- One of two side plates that carry a 5 kg ground-radar antenna behind a rover, on a hinge.
- Datum: the hinge; first number rearward, second upward, in mm, with the frame lowered.
- M10 bolts at the hinge (0, 0) and at a stop (29, -34.5), which bears the frame's moment.
- The antenna lies against the inner face, from 345 to 645 and -190 to -20. M6 screws at (400, -42) and (590, -42).
- Cross bars tie the two plates with M5 screws at (304, 26), (334, 28), (568, 48), (598, 51), (0, -125) and (0, -155).
- An outer frame lies flat against the outside.
- Outer frames, cross bars and side plates together weigh about 5.5 kg, centred some 350 mm behind the hinge.
- For travel the frame turns up and forward by 100 degrees. The deck's upright rear plate stands 38 mm ahead of the hinge and ends 78 mm above it.
- No metal plates or beams beside the antenna; they disturb its signal.
- Jolts of 3 g. Outdoors.
- Six a year.

Metal is ruled out beside the antenna, so I rout the cheek from 6.35 mm phenolic laminate. It is stiff, doesn't conduct and needs no mould.

At 3 g the antenna weighs 147 N and hangs 495 mm behind the hinge: 73 N m. The frame's own 162 N, at 350 mm, adds 57 N m. That makes 130 N m, or 65 N m a side. The upper arm is about 78 mm deep near the hinge, so bending stays around 10 MPa even if the outer frame takes no share. The stop bolt, 45 mm from the hinge, takes about 1.4 kN a side. That is at most 23 MPa on the cheek's hole. Both are far below the laminate's strength, about 100 MPa.

The arm runs back to 630 mm and covers both antenna screws and the four upper bar screws. A leg goes down from the hinge to the lower bar, and a sloping edge ties its foot back to the arm. The triangle between them is cut out, which saves weight and leaves a strut about 30 to 35 mm wide. Bolt holes are 10.1 mm, for little play at hinge and stop.

The top edge starts at (-20, 13), so that it clears the deck's rear plate by about 3 mm when the frame is raised. From (-20, 16) it would clear the plate by only 0.6 mm, and play in the hinge and stop can take half of that.

The model, in CadQuery:

```python
"""Radar cheek."""

import math
import cadquery as cq

T_PLATE = 6.35
CLEAR = {3: 3.4, 4: 4.5, 5: 5.5, 6: 6.6, 8: 9, 10: 11, 12: 13}
PIN_HOLE = 10.1
RADAR_SWING = 100
RADAR_KNEE = (624, 53)
RADAR_SCREWS = [(400, -42), (590, -42)]
RADAR_LEG = (0, -170)
RADAR_BARS, RADAR_BAR_W = (320, 585), 60
STOP_R = 45
RADAR_STOP = (STOP_R * math.cos(math.radians(RADAR_SWING / 2)), -STOP_R * math.sin(math.radians(RADAR_SWING / 2)))


def polar(radius, angle, about=(0, 0)):
    return about[0] + radius * math.cos(math.radians(angle)), about[1] + radius * math.sin(math.radians(angle))


def bearing_of(a, b):
    return math.degrees(math.atan2(b[1] - a[1], b[0] - a[0]))


def between(a, b, distance):
    """The point at that distance from a, toward b."""
    return polar(distance, bearing_of(a, b), a)


RADAR_BAR_SCREWS = [between((0, 0), RADAR_KNEE, d + k * RADAR_BAR_W / 4) for d in RADAR_BARS for k in (-1, 1)]


def cut_sheet(corners, thickness):
    """A sheet through corners (x, y), or (x, y, radius) where they are rounded."""
    sheet = cq.Workplane("XY").polyline([c[:2] for c in corners]).close().extrude(thickness)
    for x, y, radius in [c for c in corners if len(c) > 2]:
        sheet = sheet.edges(cq.selectors.NearestToPointSelector((x, y, thickness / 2))).fillet(radius)
    return sheet


def leg_bar_screws():
    return [(RADAR_LEG[0], RADAR_LEG[1] + 30 + k * RADAR_BAR_W / 4) for k in (-1, 1)]


x, z = RADAR_LEG
# The first corner is low, so that the raised cheek clears the deck's rear plate
cheek = cut_sheet([(-20, 13, 16), (x - 20, z - 26, 14), (300, -62, 60), (630, -62, 12), (630, 62, 12)], T_PLATE)
window = cut_sheet([(18, -62, 8), (18, z + 28, 8), (225, -62, 8)], T_PLATE)

result = (
    cheek.cut(window)
    .faces(">Z")
    .workplane(origin=(0, 0, 0))
    .pushPoints([(0, 0), RADAR_STOP])
    .hole(PIN_HOLE)
    .pushPoints(RADAR_BAR_SCREWS + leg_bar_screws())
    .hole(CLEAR[5])
    .pushPoints(RADAR_SCREWS)
    .hole(CLEAR[6])
)
```
